A small toy motor drives a crown gear through this pinion. Distances run along the motor's shaft from the front of its can.

The shaft is 2 mm across, knurled, and ends at 9.5 mm. A bearing boss fills the first 1.6 mm. The crown gear's axis crosses the shaft's at right angles at 13.5 mm, and its teeth lie between 4.1 and 5.3 mm. It has 34 teeth of module 0.5 at 20 degrees, and the stage must give 3.4 to 1. The floor between its teeth lies 3.35 mm from the shaft's axis. Its tooth shape will be drawn to suit your pinion.

The motor turns at 5,000 rpm and stalls at 1.3 mN m; the pinion must not slip then. The gears are greased, and a child will hear them. We need 100,000 a year.

34 teeth and 3.4 to 1 leave 10 teeth, with a pitch radius of 2.5 mm. So few teeth are weak at the foot, so I shift the profile outward by 0.3 module, which thickens them. The tips then reach 3.1 mm and clear the crown gear's floor by 0.25 mm.

Strength is no issue: at stall the teeth carry 1.3 mN m / 2.5 mm = 0.5 N. Wear and noise decide the material, so it is moulded in acetal, which runs quietly on little grease. All the teeth lie in one half of the mould, and the gate is in an end face, away from the flanks.

The bore is 1.95 mm, 0.05 mm under the shaft, so the knurl bites. About 1 mm of wall remains under the teeth. The length of 4.5 mm is far more than the crown gear's 1.2 mm face needs; it gives the press fit its grip. Both ends of the bore are chamfered, so the pinion goes on either way round.

The model, in CadQuery:

```python
"""Motor pinion, along z from its end nearer the motor, which is pressed on to 2.2 mm from the front of the can."""

import math
import cadquery as cq

LEAD_IN = 0.3
MODULE = 0.5  # all gearing
PRESSURE_ANGLE = 20
SHIFT = 0.3  # plus on pinions, minus on wheels
BACKLASH = 0.1
PINION_TEETH = 10
MOTOR_SHAFT = (2, 9.5)
PINION_L = 4.5


def tooth_angle(teeth, shift, r):
    """Half the angle that a tooth fills at radius r."""
    pressure, pitch = math.radians(PRESSURE_ANGLE), MODULE * teeth / 2
    there = math.acos(min(pitch * math.cos(pressure) / r, 1))
    thick = MODULE * (math.pi / 2 + 2 * shift * math.tan(pressure)) - BACKLASH / 2
    return thick / (2 * pitch) + math.tan(pressure) - pressure - math.tan(there) + there


def spur_teeth(teeth, start, end):
    """Involute teeth from start to end along z. A wheel has a tooth on its x axis, a pinion a gap."""
    pinion = teeth == PINION_TEETH
    shift, pitch = SHIFT if pinion else -SHIFT, MODULE * teeth / 2
    root, tip = pitch + MODULE * (shift - 1.25), pitch + MODULE * (shift + (0.9 if pinion else 1))
    foot = max(pitch * math.cos(math.radians(PRESSURE_ANGLE)), root)
    radii = [foot, (2 * foot + tip) / 3, tip]
    at = lambda r, a: (r * math.cos(a), r * math.sin(a))
    outline = cq.Workplane("XY", origin=(0, 0, start))
    for k in range(teeth):
        middle, step = (k + pinion / 2) * math.tau / teeth, math.tau / teeth
        rise, fall = ([at(r, middle + way * tooth_angle(teeth, shift, r)) for r in radii] for way in (-1, 1))
        gap = [middle + tooth_angle(teeth, shift, foot), middle + step - tooth_angle(teeth, shift, foot)]
        if k == 0:
            outline = outline.moveTo(*rise[0])
        outline = outline.threePointArc(rise[1], rise[2]).lineTo(*fall[2]).threePointArc(fall[1], fall[0])
        if foot > root:
            outline = outline.lineTo(*at(root, gap[0]))
        outline = outline.lineTo(*at(root, gap[1]))
        if foot > root:
            outline = outline.lineTo(*at(foot, gap[1]))
    return outline.close().extrude(end - start)


bore_r = (MOTOR_SHAFT[0] - 0.05) / 2
mouth_r = (MOTOR_SHAFT[0] - 0.2) / 2 + LEAD_IN
lead_in = mouth_r - bore_r  # at 45 degrees

bore = (
    cq.Workplane("XZ")
    .polyline([
        (0, 0),
        (mouth_r, 0),
        (bore_r, lead_in),
        (bore_r, PINION_L - lead_in),
        (mouth_r, PINION_L),
        (0, PINION_L),
    ])
    .close()
    .revolve(360, (0, 0, 0), (0, 1, 0))
)

result = spur_teeth(PINION_TEETH, 0, PINION_L).cut(bore)
```
